This is the right-hand upright of a robot's ladder mast, 4,468 mm long between a foot plate and a head plate; we need 500 a year. A lift carriage runs along its inner side on rollers 40 mm in diameter, which reach 19 mm into it and press with up to 1.2 kN forwards or backwards. Thrust pads 30 mm across reach 21.8 mm in and guide the carriage sideways. A 30 mm toothed belt runs up 3.5 mm behind the front face and returns 102.5 mm behind it. The carriage's clamps on the rising belt are 48 mm wide and reach 9 mm behind the front face. Eleven rungs, 30 mm deep and 60 mm high, butt against the inner face, centred 135 mm behind the front. Their ends have M8 threads 15 mm above and below centre. The lowest is 170 mm above the column's bottom, the next at 310 mm, and the rest follow every 380 mm. Lamp, button and carriage leads also run down inside and must not touch the belt. They pass through bushes in 20 mm holes on the rear face's centreline, 50, 1,205 and 2,810 mm above the column's bottom. Two M4 screws hold the drag chain's anchor on the outer face, 85 mm behind the front and 2,705 and 2,735 mm up; two more hold a stop button's bracket on the rear face's centreline, 1,136 and 1,170 mm up. Bending at the foot reaches 0.8 kN m.

Track, belt ways and cable duct all run the full length, so one extruded section makes them together. I use 6063-T6, 60 x 150 mm, sawn and drilled.

The inner side has a channel 42 mm wide and 22 mm deep for the rollers; the thrust pads run on its floor with 0.2 mm to spare. The front recess, 54 x 14 mm, takes the rising belt and its clamps. The returning belt has a closed chamber, and a 3 mm wall separates it from the cable chamber behind.

Four ports in the section are tapped M10 at both ends for the foot and head plates. Each rung screw enters by a 14 mm hole in the outer face and bears on the solid metal round the inner rear port, so tightening it can't crush the hollow section. The cable chamber's corner beside this seat has a radius of only 2 mm, so the flat reaches 7 mm in front of the screw's axis, where the 13 mm head needs 6.5 mm. A 5 mm radius would end the flat at 4 mm, and about a quarter of the seat would be missing.

The second moment is about 6.4 million mm⁴. With the far edge 84 mm from the neutral axis, 0.8 kN m gives about 11 MPa. Stiffness, not strength, sets the depth.

The model, in CadQuery:

```python
"""Right column, built up from its bottom end, with the origin in the middle of its front.

RECESS, TRACK, PORTS and VOIDS are measured from that origin. The other places are the robot's, with heights from the floor; COLUMN_Y and COLUMN_Z are taken off them.
"""

import cadquery as cq

SIDES = (1, -1)
CLEAR = {3: 3.4, 4: 4.5, 5: 5.5, 6: 6.6, 8: 9, 10: 11, 12: 13.5}  # ISO 273, medium
PAD_Z = 211
PAD_T = 19
COLUMN_Y, COLUMN_W, COLUMN_D, COLUMN_TOP = 50, 60, 150, 4718
FOOT_Z, FOOT_T = PAD_Z + PAD_T, 20
COLUMN_Z = FOOT_Z + FOOT_T
BACK = COLUMN_Y + COLUMN_D
RECESS, TRACK = (27, 14), (-8, 20, 62)  # for the belt and the rollers
PORTS = [(19.5, 26), (-19.5, 73), (19.5, 135), (-19.5, 135)]  # screw ports
VOIDS = [[(-4, 18, 2), (11, 18, 2), (11, 34, 5), (26, 34, 2), (26, 62, 2), (-4, 62, 2)],
         [(-11, 66, 2), (26, 66, 2), (26, 110, 2), (-26, 110, 2), (-26, 82, 2), (-11, 82, 5)],  # the belt's way down
         [(-26, 113, 2), (26, 113, 2), (26, 126, 2), (11, 126, 5), (11, 146, 2), (-11, 146, 2), (-11, 126, 2), (-26, 126, 2)]]  # the cables' own chamber; its corner at -11, 126 is tight, so that the rung screws' heads bear all round
RUNG_D = 30
RUNG_SLOTS = 15
RUNG_Y = BACK - RUNG_D / 2
KEY_HOLE = 14
BEAM_Z = 420
FIRST_RUNG = 560
RUNG_PITCH = 380
RUNGS = 10
RUNG_Z = [BEAM_Z, *(FIRST_RUNG + k * RUNG_PITCH for k in range(RUNGS))]
STOP_Z = 1403
STOP_SCREWS = 17
WIRE_HOLES = (300, 1455)
CHAIN_Z = 2880
ANCHOR_Y = 135
ANCHOR_H = 120
FEED_Z = 3060
CABLE_BUSHES = {"column": (20, 4), "head": (15, 6), "plate": (30, 10), "skirt": (10, 3)}
WALL_DRILL = 8  # deep enough for a thin wall


def polygon(points):
    """An outline through points (u, v, radius), rounded at its corners."""
    outline = cq.Wire.makePolygon([cq.Vector(u, v) for u, v, _ in points], close=True)
    face = cq.Face.makeFromWires(outline)
    for u, v, r in points:
        corner = min(face.Vertices(), key=lambda p: (p.Center() - cq.Vector(u, v)).Length)
        face = face.fillet2D(r, [corner])
    return face.outerWire()


def column_section():
    """The extrusion, from the middle of its front, with the roller track toward -x."""
    half, (lip, deep), (floor, near, far) = COLUMN_W / 2, RECESS, TRACK
    rim = [(-half, 0, 2), (-lip, 0, 1), (-lip, deep, 1), (lip, deep, 1), (lip, 0, 1), (half, 0, 2), (half, COLUMN_D, 3), (-half, COLUMN_D, 3),
           (-half, far, 1), (floor, far, 1), (floor, near, 1), (-half, near, 1)]
    section = cq.Sketch().face(polygon(rim))
    for void in VOIDS:
        section = section.face(polygon(void), mode="s")
    return section.push(PORTS).circle(8.5 / 2, mode="s").reset()


def make_right_column():
    half, high = COLUMN_W / 2, COLUMN_TOP - COLUMN_Z
    bottom = cq.Workplane("XY")
    top = cq.Workplane("XY", origin=(0, 0, high))
    flank = cq.Workplane("YZ", origin=(half, 0, 0))
    back = cq.Workplane("XZ", origin=(0, COLUMN_D, 0))

    rungs = [(RUNG_Y - COLUMN_Y, z + s * RUNG_SLOTS - COLUMN_Z) for z in RUNG_Z for s in SIDES]
    anchors = [(ANCHOR_Y - COLUMN_Y, CHAIN_Z + h - COLUMN_Z) for h in (ANCHOR_H - 45, ANCHOR_H - 15)]
    stops = [(0, STOP_Z + s * STOP_SCREWS - COLUMN_Z) for s in SIDES]
    # For the leads that run inside a column.
    cables = [(0, z - COLUMN_Z) for z in (*WIRE_HOLES, FEED_Z)]

    return (
        cq.Workplane("XY")
        .placeSketch(column_section())
        .extrude(high)
        .cut(bottom.pushPoints(PORTS).circle(10 / 2).extrude(36))
        .cut(top.pushPoints(PORTS).circle(10 / 2).extrude(-36))
        .cut(flank.pushPoints(rungs).circle(CLEAR[8] / 2).extrude(-COLUMN_W))
        .cut(flank.pushPoints(rungs).circle(KEY_HOLE / 2).extrude(-COLUMN_W / 2))
        .cut(flank.pushPoints(anchors).circle(4 / 2).extrude(-WALL_DRILL))
        .cut(back.pushPoints(stops).circle(4 / 2).extrude(WALL_DRILL))
        .cut(back.pushPoints(cables).circle(CABLE_BUSHES["column"][0] / 2).extrude(WALL_DRILL))
    )


result = make_right_column()
```
